Please design the plate that closes the top of a drone's equipment bay and ties its arms to the frame. The same plate serves front and rear; 600 a year.

Datum: centre of the crossbeam, x sideways (to the left as one looks outboard, plate seen from above), y outboard along the aircraft, in mm.
- M5 bolts: (0, 0), (±70, 0), (±158, 7), (±158, 95). The side beams' outer faces are at x = ±173.
- End arm: M6 at (0, 184) and (0, 210); 6 mm pins at (0, 172) and (0, 197). Its shoulder is at y = 221.
- Side arms: M6 at (±124.8, 144.1) and (±150.6, 147.3); 6 mm pins at (±112.9, 142.7) and (±137.7, 145.7). At the rear, their shoulders cross this line squarely at (±161.5, 148.7).
- Cover: M4 threads at (±164, 23). Its back wall stands on the plate, y = 31.3 to 33.8.
- Tray posts, 4.2 mm seats: (±103, 55), (±103, 151).
- Battery latch stop: 4 mm pin at (-10, 10).

A 128 x 70 mm circuit board below, centred at (0, 67), must lift out with its plugs. Each side arm pushes with 3.7 kN in the plate's plane. Expect spray and fertiliser.

The arm loads lie in the plate's plane, so a flat sheet suits them. I take 2.5 mm 5052-H32, laser-cut and anodised against fertiliser. If a side arm's two pins take all 3.7 kN, they press on their holes with 3,700/(2 × 6 × 2.5) = 123 MPa, which this sheet bears.

The outline follows the side beams at ±173 mm, then tapers to the end arm and stops 1 mm short of its shoulder and of the side arms' shoulders. That makes it 346 mm wide and 235 mm long.

The board comes out through a 180 x 92 mm window with 12 mm corners. This leaves 26 mm at each end of the board for plugs. The board's inner edge lies at y = 32, so it is slid 3 mm outboard before it is lifted. The window starts at y = 35, so the cover's back wall stands on solid plate all along, and water running down it lands on the plate.

M5 and M6 holes have clearance. Pin holes are made to the pins' size, since the pins locate the arms.

CAD program (CadQuery, mm):

```python
"""Upper deck, as it lies at the front. The origin is the aircraft's centre, with the deck's underside on z = 0: the brief's (x, y) is (x, -255 - y) here."""

import math
import cadquery as cq

WHEELBASE, ARM_Z = 1950, 555
SWEEP = 7  # the side arms lean this far fore and aft
NOSE_REACH, REAR_REACH = 441, 630  # from a hinge's joint face to its rotor
CLEAR = {3: 3.4, 4: 4.5, 5: 5.5, 6: 6.6}  # clearance holes
BEAM_W = 30
BEAM_X, BEAM_END, CROSS_Y = 158, 368, 255
BEAM_OUT = BEAM_X + BEAM_W / 2
DECK_T = 2.5
BEAM_BOLTS, CROSS_BOLT_X = (262, 350), 70
DECK_WINDOW = (180, 92, 336)  # width, length and place of the hatch through which the power board lifts out; it ends inside the canopy's back wall
CLINCH_D = 5.4
STUB = 50
ROOT_HEAD = 58
ROOT_SCREWS = (-69, -95)
ROOT_PINS = (-82, -107)
ROOT_PIN_D = 6
SMALL_PIN_D = 4
EAR_SCREW = (164, -278)
BUTTON_W = 16
BUTTON_STOP = (BUTTON_W + SMALL_PIN_D) / 2
STANDOFF_D = 4.2
TRAY_Y = -358
TRAY_SCREW = (103, 48)


def sin(degrees):
    return math.sin(math.radians(degrees))


def cos(degrees):
    return math.cos(math.radians(degrees))


def both(half):
    """An outline from its +x half."""
    return [*half, *[(-p[0], *p[1:]) for p in reversed(half)]]


def corners(x, y, at=(0, 0)):
    return [(at[0] + i * x, at[1] + j * y) for i in (-1, 1) for j in (-1, 1)]


HEADINGS = (-90, -SWEEP)
PODS = [cq.Location((WHEELBASE / 2 * cos(60 * k - 90), WHEELBASE / 2 * sin(60 * k - 90), ARM_Z), (0, 0, h)) for k, h in enumerate(HEADINGS)]


def spot(place, *point):
    """Where a point of a placed piece lies."""
    return (place * cq.Location(point)).toTuple()[0]


NOSE_SEAT = PODS[0] * cq.Location((-NOSE_REACH, 0, 0))
SIDE_SEAT = PODS[1] * cq.Location((-REAR_REACH, 0, 0))  # the decks hold long and short stubs by the same holes
STUB_HOLES, STUB_PINS = ([spot(NOSE_SEAT, x, 0, 0)[:2] for x in row] + both([spot(SIDE_SEAT, x, 0, 0)[:2] for x in row]) for row in (ROOT_SCREWS, ROOT_PINS))
FRAME_HOLES = both([*[(BEAM_X, -y) for y in BEAM_BOLTS], (CROSS_BOLT_X, -CROSS_Y)])
TRAY_HOLES = corners(*TRAY_SCREW, (0, TRAY_Y))


def deck_outline():
    """The deck's corners, as (x, y, corner radius)."""
    edge = [spot(SIDE_SEAT, -ROOT_HEAD - 1, y, 0)[:2] for y in (-STUB / 2 - 2, STUB / 2 + 2)]
    nose = spot(NOSE_SEAT, -ROOT_HEAD - 1, 0, 0)[1]
    return both([(40, nose, 6), (74, nose + 10, 10), (*edge[0], 5), (*edge[1], 3), (BEAM_OUT, -BEAM_END + 6, 3), (BEAM_OUT, BEAM_W / 2 - CROSS_Y, 3)])


# Ways for bolts, as (places, diameter)
DECK_HOLES = [
    ([*FRAME_HOLES, (0, -CROSS_Y)], CLEAR[5]),
    (STUB_HOLES, CLEAR[6]),
]

# Seats of standoffs, clinch nuts and spring pins, as (places, diameter)
DECK_SEATS = [
    (TRAY_HOLES, STANDOFF_D),
    (both([EAR_SCREW]), CLINCH_D),
    (STUB_PINS, ROOT_PIN_D),
    ([(-BUTTON_STOP, -CROSS_Y - BUTTON_STOP)], SMALL_PIN_D),
]

outline = deck_outline()
deck = cq.Workplane("XY").polyline([p[:2] for p in outline]).close().extrude(DECK_T)
for u, v, r in outline:
    deck = deck.edges(cq.selectors.NearestToPointSelector((u, v, DECK_T / 2))).fillet(r)

w, l, y = DECK_WINDOW
window = cq.Workplane("XY").center(0, -y).rect(w, l).extrude(DECK_T).edges("|Z").fillet(12)
deck = deck.cut(window)

for places, d in DECK_HOLES + DECK_SEATS:
    deck = deck.cut(cq.Workplane("XY").pushPoints(places).circle(d / 2).extrude(DECK_T))

result = deck
```
